Where a robot vacuum's fan blows out, a rubber duct ends just short of the curved outer wall. Fill that space with something that lets the air through, quietens it and keeps it from spreading into the body.

- The duct's end is flat, about 27.5 wide and 38 high outside, with walls of about 1.8.
- The outer wall's inside is 4.8 to 6 mm from that end, nearest at the upright edges and farthest at the top.
- The wall's vents cover an area about 23 wide and 34 high, centred on the duct.

The air has already passed the dust filter. The piece goes in together with the duct and must stay on it during assembly. 50,000 a year.

The gap is uneven and the wall is curved, so a soft pad is easier than any shaped part. Open-celled foam passes the air and damps the fan's tone.

The pad is 30 × 40 mm with 2 mm corners. That covers the duct's end with 1 mm or more to spare on every side, and the whole field of vents. It is glued to the duct's rim, so it travels with the duct.

At 5 mm thick it would just reach the wall along the lower half of its upright edges, where the gap is smallest, and be barely squeezed. Toward the top and middle up to 1 mm would stay open, in front of the vents and along the top edge, where air can leak into the body. So the pad is 7 mm thick, and the wall squeezes it by 1 to 2.2 mm. At some 4 kPa, soft foam pushes on the rim's 220 mm² with about 1 N, which the duct can bear. A finger presses the pad back past the wall's top edge as the duct goes in, and the glue on the rim holds it against the wall's drag.

Bare edges would leak too, since open cells pass air sideways, and the way there from the duct's mouth is only about 3 mm. So the pad's edges and the margin outside the duct's rim have a coat of flexible rubber adhesive. Flat sheet, a steel-rule die and that coat are all it takes.

The model, in CadQuery:

```python
"""Exhaust foam."""

import cadquery as cq

PLENUM = (26, 38)

# drawn free: the wall squeezes it by 1 to 2.2; its edges and the margin outside the duct's rim are coated with rubber adhesive
foam = (
    cq.Workplane("XY")
    .rect(PLENUM[0] + 4, PLENUM[1] + 2)
    .extrude(7)
    .edges("|Z")
    .fillet(2)
)

result = foam
```
